Round the robot's neck the torso needs a closing piece, which shall also stop the head from turning too far.

Heights are from the deck, x and y from the neck's axis, y backward, all in mm. The torso's shells leave a rounded-square opening, 121.6 wide and 124.6 deep, about 34 to 42 above the deck at the sides and rear. In front their surface falls away at some 53 degrees. The piece must lie flush, since the chin passes closely above.

The neck is 36 across. A 4 mm pin points forward from it at height 31, out to radius 27. The head turns 45 degrees each way and must stop a few degrees later. A guest can turn it against the stop with 5.9 N m.

Below, a gear of radius 25 turns with the neck and reaches height 17.2, and a flange of radius 22 on it reaches 27.2; a second gear of radius 25 at (0, 48) also reaches 17.2, and the screw in its middle 21.1. The deck has 3.4 holes at (34, -31), (-18, -36) and (-40, 33).

Quantity: 100 a year, indoors.

Visible skin above and a hard stop below come as one resin print, sanded and painted grey.

The skin is 2.5 mm thick, with a 40 mm hole that leaves 2 mm round the neck. In front the seam leans forward by up to 50 degrees. A vertical cut through a surface that falls at 53 degrees would leave a sharp, weak edge; leaning makes the cut nearly square to it.

Under the skin hangs a ring, 41 mm inside and 52 mm outside, open in front. Its two ends meet the pin at 49 degrees, 4 beyond the working range. There 5.9 N m at a radius of 23 mm is about 256 N. The round pin meets the flat end along a line 5.5 mm long, so the resin, which yields at some 45 MPa, gives way until the pin has bedded in 256 / (5.5 × 45) = 1.03 mm wide. That dent is 1.03² / (8 × 2) = 0.07 mm deep and lets the head turn less than 0.2 degrees further, which the stop can bear. The ring starts at 28.5 mm, just above the turntable's flange.

Three 11 mm posts reach down to the deck clear of both gears. They take bonded M3 inserts and are screwed from below, so no screw shows.

The model, in CadQuery:

```python
"""Collar. Here z is from the torso's tip; the deck's top, from which the brief measures, is at 266.26."""

import math
import cadquery as cq

PAN_LIMIT = 45
OVERRUN = 4                             # the hard stops lie this far beyond that limit
DECK_T = 4.76
WALL = 2.5                              # shells
ROOT = 1.2                              # bosses and lips start this far under the skin
BOND = 0.1                              # glue line
INSERT_D = 4
INSERT_DEPTH = 6.5
ROOF = {                                # chest facet, ridge and dish under the head: y, z at each x; the dish keeps a finger's room
    0: [(-101, 140), (-89, 200), (-80, 240), (-66, 273), (-50, 294.5), (-37, 301.5), (-20, 304), (25, 306.5), (70, 308.5), (120, 318)],
    58: [(-98, 140), (-86, 200), (-77, 241), (-62, 275), (-46, 293), (-32, 296.5), (-14, 298.5), (28, 304), (71, 312), (120, 325)],
    96: [(-92, 140), (-80, 200), (-71, 243), (-56, 277), (-39, 297), (-23, 302), (-4, 303.5), (36, 309), (76, 322), (120, 336)],
    128: [(-86, 140), (-74, 200), (-64, 246), (-49, 285), (-28, 319), (-12, 334), (10, 339), (48, 343), (85, 353), (120, 365)],
}
COLLAR, COLLAR_FULL = (60.5, 62), 2.7   # half width and depth of the collar's plan, and its exponent
COLLAR_LEAN = 50                        # in front its seam leans forward, nearly square to the chest facet
DECK_Z = 261.5
DECK_TOP = DECK_Z + DECK_T
COLLAR_POSTS, COLLAR_POST_D = [(34, -31), (-18, -36), (-40, 33)], 11
NECK_D = 36
YOKE_Z = 336.5                          # top of the neck, from the torso's tip
STOP_PIN = (4, 16)
STOP_PIN_Z = 31
STOP_RING = (41, 52)
BALL_GAP = 2


def ring_of(radius, count, start=0):
    return [(radius * math.cos(a), radius * math.sin(a)) for a in (math.radians(start + 360 * k / count) for k in range(count))]


def rods(z, points, diameter, length):
    """Round bosses or holes that start at a height."""
    return cq.Workplane("XY", origin=(0, 0, z)).pushPoints(points).circle(diameter / 2).extrude(length)


def top_of(body, place):
    """The highest point of a body over a place."""
    line = cq.Edge.makeLine(cq.Vector(place.x, place.y, DECK_TOP), cq.Vector(place.x, place.y, YOKE_Z))
    return cq.Vector(place.x, place.y, max(v.Z for v in line.intersect(body.val()).Vertices()))


def torso(depth=0.0):
    """The torso around the collar as one solid, at depth under its skin: what lies below its roof."""
    rows = []
    for x in sorted({s * x for x in ROOF for s in (1, -1)}):
        steps = list(range(len(ROOF[0])))
        line = cq.Edge.makeSpline([cq.Vector(y, z, 0) for y, z in ROOF[abs(x)]], parameters=steps)
        points = []
        for step, (y, z) in zip(steps, ROOF[abs(x)]):
            way = line.tangentAt(step, mode="parameter")
            points.append(cq.Vector(x, y + way.y * depth, z - way.x * depth))
        rows.append(cq.Wire.assembleEdges([cq.Edge.makeSpline(points, parameters=steps)]))
    roof = cq.Workplane(obj=cq.Solid.makeLoft(rows)).faces("%BSPLINE").val()
    return cq.Workplane(obj=cq.Solid.extrudeLinear(roof, cq.Vector(0, 0, -200)))


def collar_plan(skin):
    """The collar's outline, as a column that stands on the deck; its front leans about the line where it meets the skin."""
    points = []
    for p in ring_of(1, 16, 90):
        size = sum(abs(v) ** COLLAR_FULL for v in p) ** (1 / COLLAR_FULL)
        points.append(cq.Vector(COLLAR[0] * p[0] / size, COLLAR[1] * p[1] / size, 0))
    line, count = cq.Edge.makeSpline(points, periodic=True), 32
    rim = [top_of(skin, line.positionAt(k / count)) for k in range(count)]
    leans = [math.tan(math.radians(COLLAR_LEAN)) * min(p.y / COLLAR[1], 0) ** 3 for p in rim]
    outlines = []
    for z in (DECK_TOP, YOKE_Z):
        points = [cq.Vector(p.x, p.y + lean * (z - p.z), z) for p, lean in zip(rim, leans)]
        outlines.append(cq.Wire.assembleEdges([cq.Edge.makeSpline(points, periodic=True, parameters=list(range(count + 1)))]))
    return cq.Workplane(obj=cq.Solid.makeLoft(outlines, True))


stop = math.radians(PAN_LIMIT + OVERRUN)
apex = STOP_PIN[0] / 2 / math.sin(stop)

skin = torso()
shell = collar_plan(skin).intersect(skin).cut(torso(WALL))

# the ends of this ring are the pan's hard stops
ring_plane = cq.Workplane("XY", origin=(0, 0, DECK_TOP + STOP_PIN_Z - 2.5))
stop_ring = (
    ring_plane.circle(STOP_RING[1] / 2).circle(STOP_RING[0] / 2).extrude(20)
    .cut(
        ring_plane.polyline([(0, apex), *[(s * 40 * math.tan(stop), apex - 40) for s in (-1, 1)]])
        .close()
        .extrude(20)
    )
)
inside = rods(DECK_TOP, COLLAR_POSTS, COLLAR_POST_D, 60).union(stop_ring).intersect(torso(ROOT))

result = (
    shell.union(inside)
    .cut(rods(DECK_Z, [(0, 0)], NECK_D + 2 * BALL_GAP, 80))
    .cut(rods(DECK_TOP, COLLAR_POSTS, INSERT_D + BOND, INSERT_DEPTH))      # holes for bonded inserts
)
```
